Where the robot's harness leaves the fixed cable duct and enters the swinging lower arm, it needs a smooth mouth. The arm's dust seal also needs something to run on. One part should do both.

Measure from the duct's outer face, on the shoulder axis:
- The duct wall is 6 mm thick, with an 84 mm bore.
- The arm's hub ends 4 mm away and turns 225° about the same axis, at up to 175°/s.
- In the hub sits a lip seal for an 85 mm track, with its lip 10.5 mm from the datum. Behind the seal the hub is 93 mm wide inside.

The loose braided harness, about 16 mm thick, twists and rubs in the opening. Expect fine abrasive dust outside and no lubrication. The arm is fitted first; the duct then goes on sideways, pushing this part through the seal.

Wires will rub here for years, so I want a slippery plastic rather than a cast edge. Acetal turns cleanly from tube and gives the seal a smooth track. The track moves at only π × 85 × 175 / 360 = 130 mm/s, so heat is no concern.

The spigot is 84.1 mm, pressed into the 84 mm bore. A 104 mm flange, 3 mm thick, stops it on the duct's face and leaves 1 mm to the turning hub.

That press alone won't hold the bush. Acetal shrinks about 0.09 mm per metre and kelvin more than the cast aluminium duct, so the 0.1 mm of interference is gone 0.1 / (84 × 0.00009) = 13 K below the temperature at which it was pressed in, and creep loosens it sooner. The seal could then turn the bush, and its flange could wander onto the hub. So three countersunk M3 x 8 screws, evenly spaced on a 94 mm circle, hold the flange to the duct. Their 6.8 mm countersinks take the heads flush and stay (94 - 6.8 - 85) / 2 = 1.1 mm clear of the seal's track. Acetal creeps under the heads too, so thread locker keeps the screws from backing out onto the hub.

I ask the duct's designer for three M3 threads to match, right through the 6 mm wall. The screws reach 8 - 3 = 5 mm into it, so their tips stay clear of the harness. The bush is turned to line up with the threads before it is pressed in.

The 85 mm track runs from 3 to 12 mm out, so the lip at 10.5 mm has 1.5 mm beyond it. The end then tapers to 83 mm, which opens the lip as the duct is pushed on.

The bore is 73 mm and flares to 80 mm or more at both ends, so the harness meets no sharp edge. Under the seal's lip 5 mm of wall remains.

The part in FreeCAD (millimetres):

```python
"""Duct bush. Leads the harness from the duct into the arm's hub, whose seal runs on it.

z = 0 is the duct's outer face; the arm lies toward -z, the duct's inside toward +z.
"""

import FreeCAD as App
import Part
from FreeCAD import Vector

DUCT_MOUTH = 84
DUCT_BUSH = [(80, -14), (83, -14), (85, -12), (85, -3), (104, -3), (104, 0), (DUCT_MOUTH + 0.1, 0), (DUCT_MOUTH + 0.1, 6), (83, 7), (81, 7), (76, 5), (73, 1),
             (73, -8), (76, -12)]
# Countersunk M3 x 8 screws hold the flange to the duct, with their heads flush on the arm's side.
SCREW_PCD, SCREW_ANGLES = 94, (0, 120, 240)
SCREW_HOLE = [(0, -4), (6.8, -4), (6.8, -3), (3.4, -1.3), (3.4, 1), (0, 1)]

ORIGIN, AXIS_Z = Vector(0, 0, 0), Vector(0, 0, 1)


def section(steps):
    """Half the section of a turned shape."""
    points = [Vector(d / 2, 0, z) for d, z in steps]
    return Part.Face(Part.makePolygon(points + points[:1]))


screw_hole = section(SCREW_HOLE).revolve(ORIGIN, AXIS_Z, 360)
screw_hole.translate(Vector(SCREW_PCD / 2, 0, 0))

piece = section(DUCT_BUSH).revolve(ORIGIN, AXIS_Z, 360)
piece = piece.cut([screw_hole.rotated(ORIGIN, AXIS_Z, a) for a in SCREW_ANGLES])

result = piece
Part.show(result)
```
